A disposable 5 mL syringe needs the rod that carries the thumb's push to a soft seal and pulls that seal back to fill. Measure from the seal's flat rear face, forwards or backwards.

- The seal's hollow, going forwards: 7.8 mm wide for 3.0 mm, then 9.2 mm wide for 1.2 mm, then a cone narrowing to 4.6 mm at 5.0 mm. Its sealing bands, at 0 to 1 mm and 3.5 to 4.5 mm, need firm backing.
- Bore round the rear of the seal: 11.96 mm when pushed home, 12.25 mm when fully drawn, ±0.05 mm.
- A bead inside the barrel, 11.7 ± 0.05 mm across, lies 52.4 mm back when the rod is home. The rod must pass it at assembly, then stop on it after at least 48.2 mm of travel.
- The barrel's mouth lies 59 mm back when home. The thumb and fingers need a hold beyond it.
- Push 35 N, filling pull 8 N.
- Mass 2.5 g at most.
- 5 to 40 °C, sterilised once. Yearly need: 20 million.

Mass rules out a solid rod, which would weigh about 6 g. Four ribs about 1 mm thick form a cross, 11.3 mm over most of the length and 7 mm at the waist, where 35 N gives 2.7 MPa. Medical polypropylene is injected in a mould that splits along the axis, so the undercut head needs no slide. Ribs and discs are drafted that way, and the thumb ridges run with the pull.

The head fills the front of the seal's hollow and backs the front band, and a 7.8 mm boss backs the rear one. The disc behind the seal is 11.4 mm across and passes the bead freely. Only two lobes on it, 11.85 mm across, overlap the bead, by 0.15 mm on the diameter, so they can snap past by pressing the barrel oval. They clear the bore by 0.11 mm when home, which requires ±0.05 mm on them too.

The thumb disc is 15.6 mm across and stands 12.4 mm behind the barrel's mouth when home.

CAD program (CadQuery, mm):

```python
"""Plunger rod, upright on its thumb disc: z = 0 under the disc's ridges, forwards is up, and the rear face of the seal (here the stopper) lies at z = ROD_L."""

from math import radians, tan
import cadquery as cq

ROD_L = 73.0  # up to the stopper's seat
THUMB_D, THUMB_T = 15.6, 1.4
RIDGE_PITCH, RIDGE_COUNT, RIDGE_W, RIDGE_H, RIDGE_FIELD = 1.7, 8, 0.7, 0.2, 13.6
RIB_SPAN, RIB_WAIST, RIB_T, RIB_TAPER_Z = 11.3, 7.0, 1.0, 19.0
RIB_FOOT_D, RIB_FOOT_H, RIB_FOOT_R, RIB_ROOT_R = 8.8, 1.3, 1.0, 0.3
DISC_D, DISC_T = 11.4, 1.1  # backs the stopper
CATCH_D, CATCH_W = 11.85, 4.0  # two lobes on that disc clear the bore, meet the bead, and pass it by pressing the barrel oval; all three are held to +-0.05
NECK_D, NECK_L, HEAD_D, HEAD_L, HEAD_FLAT, HEAD_RISE = 7.8, 3.0, 9.2, 1.2, 4.6, 0.8  # snap head; it backs the front band
HEAD_R = 0.2  # the head's ledge is rounded, so that it doesn't cut the stopper's lip
NECK_RIB_D = NECK_D - 0.2  # the neck is cored to a cross above its boss
ROD_DRAFT = tan(radians(1))
BAND_W = 1.0


def revolved(points, rounded=None):
    """An outline of (radius, z) revolved about Z; rounded gives corners their radii."""
    section = cq.Sketch().polygon([*points, points[0]])
    for corner, radius in (rounded or {}).items():
        section = section.vertices(cq.selectors.NearestToPointSelector((*corner, 0))).fillet(radius).reset()
    return cq.Workplane("XZ").placeSketch(section).revolve(360, (0, 0, 0), (0, 1, 0))


def head_outline():
    """The rod's snap head from the stopper's seat; the stopper's hollow has the same shape."""
    top = NECK_L + HEAD_L + HEAD_RISE
    return [(NECK_D / 2, NECK_L), (HEAD_D / 2, NECK_L), (HEAD_D / 2, NECK_L + HEAD_L), (HEAD_FLAT / 2, top), (0, top)]


def drafted_disc(d, z, t):
    """A disc from z up, t thick at its centre, both faces drafted toward the rim."""
    lean = d / 2 * ROD_DRAFT
    return revolved([(0, z), (d / 2, z + lean), (d / 2, z + t - lean), (0, z + t)])


foot_z, neck_z, end_z = RIDGE_H + THUMB_T / 2, ROD_L - DISC_T / 2, ROD_L + NECK_L + HEAD_L / 2
waist = (RIB_WAIST / 2, foot_z + RIB_FOOT_H)
lean = THUMB_D / 4 * ROD_DRAFT

# a cross, drafted along Y, trimmed to the ribs' outline
root, tip = RIB_T / 2 + lean, RIB_T / 2 - lean
cross = (
    cq.Workplane("XY")
    .polyline([(root, 0), (tip, THUMB_D / 2), (-tip, THUMB_D / 2), (-root, 0), (-tip, -THUMB_D / 2), (tip, -THUMB_D / 2)])
    .close()
    .extrude(end_z)
    .union(cq.Workplane("XY").rect(THUMB_D, RIB_T).extrude(end_z))
    .edges("|Z")
    .edges(cq.selectors.BoxSelector((-RIB_T, -RIB_T, 0), (RIB_T, RIB_T, end_z)))
    .fillet(RIB_ROOT_R)
)
outline = [(0, foot_z), (RIB_FOOT_D / 2, foot_z), waist, (RIB_SPAN / 2, RIB_TAPER_Z), (RIB_SPAN / 2, neck_z),
           (NECK_RIB_D / 2, neck_z), (NECK_RIB_D / 2, end_z), (0, end_z)]
ribs = cross.intersect(revolved(outline, {waist: RIB_FOOT_R}))

# retaining disc with its two catches
disc_plane = cq.Workplane("XY", origin=(0, 0, ROD_L - DISC_T))
disc = (
    disc_plane.circle(DISC_D / 2).extrude(DISC_T)
    .union(disc_plane.rect(THUMB_D, CATCH_W).extrude(DISC_T))
    .intersect(drafted_disc(CATCH_D, ROD_L - DISC_T, DISC_T))
)

# thumb disc, ridged along the mould's pull
ridges = (
    cq.Workplane("XY")
    .rarray(RIDGE_PITCH, 1, RIDGE_COUNT, 1)
    .rect(RIDGE_W, THUMB_D)
    .extrude(THUMB_T)
    .intersect(drafted_disc(RIDGE_FIELD, 0, THUMB_T))
)
rod = drafted_disc(THUMB_D, RIDGE_H, THUMB_T).union(ridges).union(ribs).union(disc)

# boss under the stopper's rear band, and snap head
rod = rod.union(drafted_disc(NECK_D, neck_z, DISC_T / 2 + BAND_W))
head = [(0, NECK_L - HEAD_D / 2 * ROD_DRAFT), *head_outline()[1:]]
rod = rod.union(revolved(head, {head[1]: HEAD_R}).translate((0, 0, ROD_L)))

result = rod
```
